We need the back half of a small robot's trunk, 60,000 a year. It meets the front half at y = 0 (y backwards, x sideways, z above the floor, mm) and continues its outline: half width 58 at z 38, 50.4 at z 64, 30.6 at z 92, then a neck ball of 19.5 radius about z 110. The front has a lip 2 high, 1.15 to 2.1 under the skin, from z 42.3 to 57 and from z 101.5 to 119. Its screw bosses at x ±22, z 95.5 end at y 0, and those at x ±47, z 51 end at y −2; the gearbox's 2 mm wings lie on the lower pair, and this half pinches them there.

A gearbox inside has its back at y 12.5. Its Ø8 pivot housing at z 110 reaches y 16.6 and brings 45 N. Pushes on the belly drive the gearbox backwards. A circuit board and its leads behind it reach y 30 from z 33 to 55, and y 28 up to z 69. Fixed arms with Ø30.2 roots and Ø33.6 flanges leave at (±42.6, −4, 79.4) towards (±62.7, −23, 91). The feet join from below, with screws at (±33, 23.5, 40.3), along a V-shaped seam: z 16.7 at x 0, 31.8 at x ±20, 39.7 at x ±39 and 37.8 at x ±58. The lever that carries the head passes with the head's leads through the top of the neck ball, which is open from z 119 up, 25 wide and, over both halves, 21.5 from front to back. No screw heads may show proud.

Four screws enter from the back, each down a 5.5 mm well that sinks its head; the well's tube runs to the split, where a 2 mm floor takes the head. All four draw with the mould, so this is a plain ABS shell of 2.2 mm wall, except for the two bosses that face down to the feet and take side slides.

The rim is thinned to 1 mm where it laps over the front's lip, with 0.15 mm of play. A round seat holds the pivot housing. Two ribs at x ±12.5, z 84 to 95, end 0.1 mm behind the gearbox, so much of a push on the belly lands on the back wall. Where a hand or the floor supports that wall, the screws are spared; otherwise the push still pulls at the screws that hold this half.

The arms are already in place when this half goes on. Its sockets therefore have pockets that pass over the flanges from behind; the shell beside each pocket blocks the flange's ends and stops the arm turning. The back bulges far enough to clear the board and its leads.

The model, in CadQuery:

```python
"""Torso rear."""

import math
import cadquery as cq

WALL, INNER_WALL, RIB = 2.2, 1.7, 1.3
DRAFT, RIB_DRAFT = 1, 0.6
PLAY, LEAD_IN = 0.15, 0.4
LIP_H = 2
LIP_OUT = 1.15
SHELL_PILOT = 2.15
SHELL_CLEAR = 2.9
SHELL_BOSS = 5.4
WELL_D, WELL_WALL, WELL_FLOOR = 5.5, 1.4, 2  # wells that hide the screw heads
PIVOT_Z = 110
HEAD_W = 160
CROWN = (0, 58, 164)
TORSO_ROWS = ((10, 58, 31), (18, 59.5, 34), (27, 59.5, 37), (38, 58, 38.6), (51, 55.3, 36.7), (64, 50.4, 32.7), (79, 40, 26.6), (92, 30.6, 21.4), (101, 24, 18.4), (109, 15.5, 15.5))
NECK_R = 19.5
NECK_SLOT, NECK_SLOT_Z = (25, 21.5), 119
TORSO_SCREWS = ((22, 95.5), (47, 51))
WAIST_SCREW = (33, 23.5)
WAIST_Z = 40.3
WAIST_BOSS_H = 8
SHOULDER = (42.6, -4, 79.4)
HAND = (62.7, -23, 91)
ARM_R = 16
ARM_ROLL = 58
SEAM_TILT = 13
COLLAR_RINGS = ((0, 17.5), (6, 20))  # depth behind the seam, radius
COLLAR_SWELL = 5  # at its back the collar swells round the arm's flange
COLLAR_ROOT, COLLAR_ROOT_WAY, COLLAR_ROOT_R = (27, 1, 68), (0.8, -0.2, 0.6), (18, 23)
SPIGOT_R = 15.1
SOCKET_LAND = 2.4
ARM_FLANGE_R = 16.8
ARM_FLANGE_T = 2.6
BARB_DEPTH = 4
POCKET_SPAN = (-9.5, 11.6)
BACK_RIB = (12.5, 84, 95)
FOOT_ROWS = ((0, 35.3, 0, 16.7), (6, 37.8, 5.5, 17.9), (13, 45, 12, 24), (23, 50.3, 20, 31.8), (36, 52.3, 30, 37.4),
             (50, 48.5, 39, 39.7), (63, 38.5, 48, 39.9), (73, 21, 55, 38.6), (76.3, 0, 58, 37.8))
PIVOT_L = 30
BOX_HALF = 12.5
JOURNAL_D = 8
JOURNAL_Y = PIVOT_L / 2 + 1.6
SPIGOT_L = SOCKET_LAND + PLAY + ARM_FLANGE_T
BACK = cq.Vector(0, 1, 0)


def tan(degrees):
    return math.tan(math.radians(degrees))


def polar(radius, degrees):
    return radius * math.cos(math.radians(degrees)), radius * math.sin(math.radians(degrees))


def paired(*spots):
    return [(side * x, rest) for x, rest in spots for side in (1, -1)]


def group(shapes):
    return cq.Workplane().newObject(shapes)


def taper(start, end, d, draft):
    """A round pin that is d across at its start and grows by the draft."""
    start = cq.Vector(start)
    way = cq.Vector(end) - start
    if draft:
        return cq.Solid.makeCone(d / 2, d / 2 + way.Length * tan(draft), way.Length, start, way)
    return cq.Solid.makeCylinder(d / 2, way.Length, start, way)


def pins(spots, y0, y1, d, draft=0):
    return [taper((x, y0, z), (x, y1, z), d, draft) for x, z in spots]


def posts(spots, z0, z1, d, draft=0):
    return [taper((x, y, z0), (x, y, z1), d, draft) for x, y in spots]


def bores(shape, spots, mouth, end, d, draft=RIB_DRAFT):
    """Cored holes that narrow by the draft, with a lead-in at the mouth; shape is pins or posts."""
    lead = mouth + math.copysign(LEAD_IN, end - mouth)
    return [hole.fuse(cone) for hole, cone in zip(shape(spots, lead, end, d, -draft), shape(spots, lead, mouth, d, 45))]


def faired(rows, t):
    """The row at place t on a smooth curve through all rows."""
    k = min(max(int(t), 0), len(rows) - 2)
    b, c, f = rows[k], rows[k + 1], t - k
    a = rows[k - 1] if k else [2 * p - q for p, q in zip(b, c)]
    d = rows[k + 2] if k + 2 < len(rows) else [2 * q - p for p, q in zip(b, c)]
    return [q + f * (r - p + f * (2 * p - 5 * q + 4 * r - s + f * (3 * (q - r) + s - p))) / 2 for p, q, r, s in zip(a, b, c, d)]


def hoop(points):
    edge = cq.Edge.makeSpline(points, periodic=True, parameters=[float(k) for k in range(len(points) + 1)])
    return cq.Wire.assembleEdges([edge])


def outward(surface, u, s, step=1e-3):
    return (surface(u + step, s) - surface(u - step, s)).cross(surface(u, s + step) - surface(u, s - step)).normalized()


def under(surface, u, s, depth):
    return surface(u, s) - outward(surface, u, s) * depth


def lofted(surface, last, steps, depth, count):
    """The solid inside a surface, or inside the wall so deep under it. Its first and last rings are flattened."""
    rings = [[under(surface, k / count, last * i / steps, depth) for k in range(count)] for i in range(steps + 1)]
    for i, z in ((0, surface(0, 0).z), (-1, rings[-1][0].z)):
        rings[i] = [cq.Vector(p.x, p.y, z) for p in rings[i]]
    return cq.Solid.makeLoft([hoop(ring) for ring in rings])


def chest(u, s):
    z, a, b = faired(TORSO_ROWS, s)
    x, y = polar(1, 360 * u - 90)
    return cq.Vector(a * x, b * y, z)


def screw_wells(spots, bottom):
    """Tubes from the rear wall down to a depth, and the wells and holes in them."""
    far = CROWN[1] + 5
    tubes = pins(spots, bottom, far, WELL_D + 2 * WELL_WALL, DRAFT)
    wells = pins(spots, bottom + WELL_FLOOR, far, WELL_D, DRAFT)
    return tubes, [well.fuse(hole) for well, hole in zip(wells, bores(pins, spots, bottom, far - 1, SHELL_CLEAR, 0))]


def arm_plane():
    """The right arm's own frame: z runs from the shoulder to the hand."""
    way = (cq.Vector(HAND) - cq.Vector(SHOULDER)).normalized()
    front = (way * way.y - BACK).normalized()
    x, y = polar(1, ARM_ROLL)
    return cq.Plane(SHOULDER, front * x + front.cross(way) * y, way)


ARM = arm_plane()
SEAM = ARM.rotated((SEAM_TILT, 0, 0))  # where arm and collar meet
SLANT = ARM.zDir * (1 / ARM.zDir.dot(SEAM.zDir))  # the way along the arm that leads 1 mm off the seam


def seam_disc(radius, depth):
    """A disc parallel to the seam, so deep behind it along the arm."""
    plane = cq.Plane(SEAM.origin - SLANT * depth, SEAM.xDir, SEAM.zDir)
    return cq.Face.makeFromWires(cq.Workplane(plane).circle(radius).val())


def along_arm(radius, near, far):
    """A disc in the seam's plane, drawn along the arm between two depths behind the seam."""
    return cq.Solid.extrudeLinear(seam_disc(radius, near), SLANT * (near - far))


def mirrored(shape):
    return group([shape, shape.mirror("YZ")])


def arch(centre, a, b):
    """Half an ellipse, from the end of its half axis a over b to the other end."""
    turns = [math.pi * k / 12 for k in range(13)]
    points = [centre + a * math.cos(turn) + b * math.sin(turn) for turn in turns]
    return cq.Edge.makeSpline(points, tangents=[b, b * -1], parameters=turns, scale=False)


def collar(depth, steps=12):
    """The right shoulder's collar, or the room inside it."""
    (_, lip), (back, flared) = COLLAR_RINGS
    start = depth / WALL * SOCKET_LAND
    root_way = cq.Vector(COLLAR_ROOT_WAY).normalized()
    rings = [
        (SEAM.origin - SEAM.zDir * start, SEAM.zDir, lip, lip, 0),
        (SEAM.origin - SEAM.zDir * (back + start / 2), SEAM.zDir, flared, flared, COLLAR_SWELL),
        (cq.Vector(COLLAR_ROOT), root_way, *COLLAR_ROOT_R, 0),
    ]
    ellipses = []  # centre and half axes
    for origin, way, deep, high, swell in rings:
        across = (way * way.y - BACK).normalized()
        ellipses.append((origin - across * (swell / 2), across * (deep - depth + swell / 2), way.cross(across) * (high - depth)))
    sections = []
    for i in range(steps + 1):
        s = i / steps
        centre, a, b = (p * (1 - s) ** 2 + q * (2 * s * (1 - s)) + r * s ** 2 for p, q, r in zip(*ellipses))
        sections.append(cq.Wire.assembleEdges([arch(centre, a, b), arch(centre, a * -1, b * -1)]))
    return cq.Solid.makeLoft(sections)


def torso_body(depth):
    neck = cq.Workplane("XY").sphere(NECK_R - depth).rotate((0, 0, 0), (0, 0, 1), 45).translate((0, 0, PIVOT_Z))
    return (
        cq.Workplane(obj=lofted(chest, len(TORSO_ROWS) - 1, 18, depth, 32))
        .union(neck)
        .union(mirrored(collar(depth)))
    )


def above_waist():
    """All that lies behind the parting and above the V-shaped seam between torso and feet."""
    seam = [(x, z) for _, _, x, z in FOOT_ROWS]
    seam = [(-x, z) for x, z in seam[:0:-1]] + seam
    reach = FOOT_ROWS[-1][0] + 5
    return (
        cq.Workplane("XZ")
        .spline(seam)
        .lineTo(reach, seam[-1][1])
        .lineTo(reach, 2 * PIVOT_Z)
        .lineTo(-reach, 2 * PIVOT_Z)
        .lineTo(-reach, seam[0][1])
        .close()
        .extrude(-reach)
    )


def torso_outline(depth, height):
    """The torso at its parting, where the lip runs: at the hips and round the neck."""
    side = [(p.x, p.z) for p in (under(chest, 0.25, k / 2, depth) for k in range(4, 19))]
    other = [(-x, z) for x, z in reversed(side)]
    neck = cq.Workplane("XZ").center(0, PIVOT_Z).circle(NECK_R - depth).extrude(-height)
    return cq.Workplane("XZ").spline(side).lineTo(*other[0]).spline(other).close().extrude(-height).union(neck)


def lip_bands(grow, height):
    bands = cq.Workplane("XZ")
    for low, high in ((WAIST_Z + 2, TORSO_SCREWS[1][1] + 6), (TORSO_SCREWS[0][1] + 6, NECK_SLOT_Z)):
        bands = bands.moveTo(0, (low + high) / 2).rect(HEAD_W, high - low + 2 * grow)
    return bands.extrude(-height)


def waist_bosses():
    """Shelves on the wall with a boss hanging under each, for the screws that come up from the feet."""
    spots = paired(WAIST_SCREW)
    top = WAIST_Z + WAIST_BOSS_H
    shelves = [(x, y + 10) for x, y in spots]
    width = SHELL_BOSS + 1.6
    above = (
        cq.Workplane("XY", origin=(0, WAIST_SCREW[1], top + INNER_WALL))
        .transformed(rotate=(2 * DRAFT, 0, 0))
        .rect(HEAD_W, HEAD_W)
        .extrude(2 * INNER_WALL)
    )
    webs = (
        cq.Workplane("XY", origin=(0, 0, top))
        .pushPoints(shelves)
        .rect(RIB + 0.1, 20)
        .extrude(-WAIST_BOSS_H + 0.5, taper=RIB_DRAFT)
    )
    bosses = (
        cq.Workplane("XY", origin=(0, 0, top))
        .pushPoints(shelves)
        .slot2D(20 + width, width, 90)
        .extrude(2 * INNER_WALL)
        .cut(above)
        .union(group(posts(spots, WAIST_Z, top, SHELL_BOSS, DRAFT)))
        .union(webs)
    )
    return bosses, bores(posts, spots, WAIST_Z, top, SHELL_PILOT)


def neck_slot():
    """The opening in the neck ball for the lever's stem and the leads."""
    x, y = NECK_SLOT[0] / 2, NECK_SLOT[1] / 2
    return (
        cq.Workplane("XY", origin=(0, 0, NECK_SLOT_Z))
        .polyline([(x, 0), (x - 0.5, y), (0.5 - x, y), (-x, 0), (0.5 - x, -y), (x - 0.5, -y)])
        .close()
        .extrude(NECK_R)
        .edges("|Z and (<Y or >Y)")
        .fillet(3.5)
    )


def flange_ramp(grow, draft=0):
    """The flange at the arm's rear side. Its holding face runs along y, so that the torso rear is drawn and fitted over it."""
    front = (ARM.zDir * tan(draft) - BACK).normalized()
    full = along_arm(ARM_FLANGE_R + grow, BARB_DEPTH, SPIGOT_L + 2 * grow)
    end = seam_disc(ARM_FLANGE_R + grow, BARB_DEPTH)
    ramp = cq.Solid.extrudeLinear(end, front * ((BARB_DEPTH - SOCKET_LAND + 2 * grow) / front.dot(SEAM.zDir)))
    return cq.Workplane(obj=full).union(cq.Workplane(obj=ramp))


def ramp_pocket():
    """The torso rear's pocket for that ramp. Beside it the shell stands in the way of the flange's ends, which keys the arm."""
    low, high = POCKET_SPAN
    return (
        cq.Workplane(cq.Plane(SHOULDER, BACK.cross(ARM.zDir), BACK))
        .center((low + high) / 2, 0)
        .rect(high - low, 4 * ARM_R)
        .extrude(2 * ARM_R, taper=DRAFT)
        .intersect(flange_ramp(PLAY, DRAFT))
    )


tubes, wells = screw_wells(paired(*TORSO_SCREWS), 0)
hanging, pilots = waist_bosses()

x, low, high = BACK_RIB
rib_h = BOX_HALF - 0.1
ribs = (
    cq.Workplane("XZ", origin=(0, 2 * BOX_HALF, 0))
    .pushPoints(paired((x, (low + high) / 2)))
    .rect(RIB + rib_h * tan(RIB_DRAFT), high - low)
    .extrude(rib_h, taper=RIB_DRAFT)
)

# the room inside the shell, with the features that stand on its wall and the journal's seat
pivot = [(0, PIVOT_Z)]
room = (
    torso_body(WALL)
    .cut(hanging)
    .cut(group(tubes))
    .cut(ribs)
    .cut(group(pins(pivot, BOX_HALF + 0.5, NECK_R, JOURNAL_D + 2 * INNER_WALL + 0.2, DRAFT)))
    .union(group(pins(pivot, BOX_HALF, JOURNAL_Y + 0.1, JOURNAL_D + PLAY, -RIB_DRAFT)))
)

lip_h = LIP_H + PLAY
groove = (
    torso_outline(LIP_OUT - PLAY, lip_h)
    .cut(torso_outline(WALL + 0.3, lip_h))
    .intersect(lip_bands(PLAY, lip_h))
)

rear = (
    torso_body(0)
    .intersect(above_waist())
    .cut(room)
    .cut(mirrored(along_arm(SPIGOT_R + PLAY, -1, SPIGOT_L + 0.45)))
    .cut(group(pilots))
    .cut(neck_slot())
    .cut(mirrored(ramp_pocket().val()))
    .cut(groove)
    .cut(group(wells))
)

result = rear
```
